- Beam across the base frame of a hospital robot. Two shock absorbers push up against it, and the top plate is screwed down to it.
- Datum: centre line, underside of the top plate; y aft from the axle.
- Four 3 mm steel walls cross its path and can be notched: two at 90 to 93 mm from centre, two at 230 to 233 mm, outer faces at 233.
- Free strip under the top plate: y -140 to -97, between the tower's posts and the rack's feet.
- Shock hangers, 30.5 mm wide and 22 mm long fore and aft, sit under it at 140 mm each side of centre, at y -116. The shocks' eyes are 17 mm below the beam's underside.
- Load from each shock at full stroke: 208 N up and 449 N forward.
- The top plate is 5 mm aluminium with M6 countersunk screws.
- Damp from below.
- 150 a year.

Each shock pushes between two walls 140 mm apart, so the beam is short and the stresses are low. Bright flat bar of 30 x 8 mm sees 208 × 48 × 92 / 140 = 6.6 N m upward, or 21 MPa. The forward push acts on the stiff 30 mm way and adds about 12 MPa. It also twists the bar, as the eye lies 21 mm below the bar's middle: 449 × 21 = 9.4 N m, of which the nearer wall takes 92 / 140, or 6.2 N m. That is about 12 MPa in shear, and all three together stay under 40 MPa.

The 8 mm is set by the threads: M6 screws get 1.3 diameters of steel without nuts, which would be hard to reach once the base is closed. The 30 mm width fits the free strip and leaves 4 mm before and behind the hangers for their welds.

The bar is sawn to 466 mm, flush with the outer walls, and drops into notches in all four, where it is welded. Four tapped holes at 110 and 180 mm each side of centre straddle the hangers, so the screws' ends come out beside them. They are masked when the frame is powder coated.

The model, in build123d:

```python
"""Cross bar. Welded into notches of the frame sides and wheel walls, between the tower's rear posts and the rack's front feet. The shock absorbers hang from it. Here y = 0 is the bar's own middle, 116 mm ahead of the axle, and z = 0 is its top face, against the top plate."""

from build123d import *

FRAME_X = 230
SIDE_T = 3
CROSS_BAR = (30, 8)
CROSS_BAR_Y = -116
HIGH = (Align.CENTER, Align.CENTER, Align.MAX)


def bore(places, d, depth=None):
    """Holes in the piece that is being built: down from each place, or through a wall there."""
    with Locations(*places):
        Cylinder(d / 2, depth or 24, align=HIGH if depth else Align.CENTER, mode=Mode.SUBTRACT)


def at_height(points, z):
    return [Pos(x, y, z) for x, y in points]


def shifted(points, xy):
    return [(x + xy[0], y + xy[1]) for x, y in points]


CROSS_SCREWS = [(x, CROSS_BAR_Y) for x in (-180, -110, 110, 180)]

with BuildPart() as bar:
    Box(2 * (FRAME_X + SIDE_T), *CROSS_BAR, align=HIGH)
    bore(at_height(shifted(CROSS_SCREWS, (0, -CROSS_BAR_Y)), 0), 6)

result = bar.part
```
